Seal the joint between a robot joint's plastic cover and its housing against dust and splashes, IP54. The housing's rim is a 117 mm outside cylinder cut by a plane tilted 17.5° from square, with a wall of 3 to 3.6 mm. Datum is that rim plane.

The cover's face stands 2.15 mm above it when its four M3 screws are tight, and the two parts can stray by 0.35 mm either way. The screws pull on a thin plastic shell, so the seal must be soft. The cover comes off for service, and the seal should stay with it. Quantity: 9,000 a year.

The gap can be anything from 1.8 to 2.5 mm, which calls for a soft, thick seal. I use self-adhesive closed-cell foam 3.2 mm thick. It is squeezed by 33 % at the nominal gap, and by 22 to 44 % at the extremes, so it seals at one end without loading the cover hard at the other.

The tilted cut makes the rim an ellipse, so the ring is drawn flat as one: 117 mm across and 117 / cos 17.5° = 122.7 long. It is 3.2 mm wide at the short axis, about the width of the rim. A flat outline of constant thickness is die-cut from sheet, and the adhesive side holds it to the cover.

The model, in CadQuery:

```python
"""Large cap gasket."""

from math import cos, radians
import cadquery as cq

body_d = 117
slant = 17.5
GASKET = 3.2
GASKET_W = 3.2

r = body_d / 2


def rim_outline(r):
    """Where a cylinder about the axis meets the slanted rim."""
    return r / cos(radians(slant)), r


result = (
    cq.Workplane("XY")
    .ellipse(*rim_outline(r))
    .ellipse(*rim_outline(r - GASKET_W))
    .extrude(GASKET)
)
```
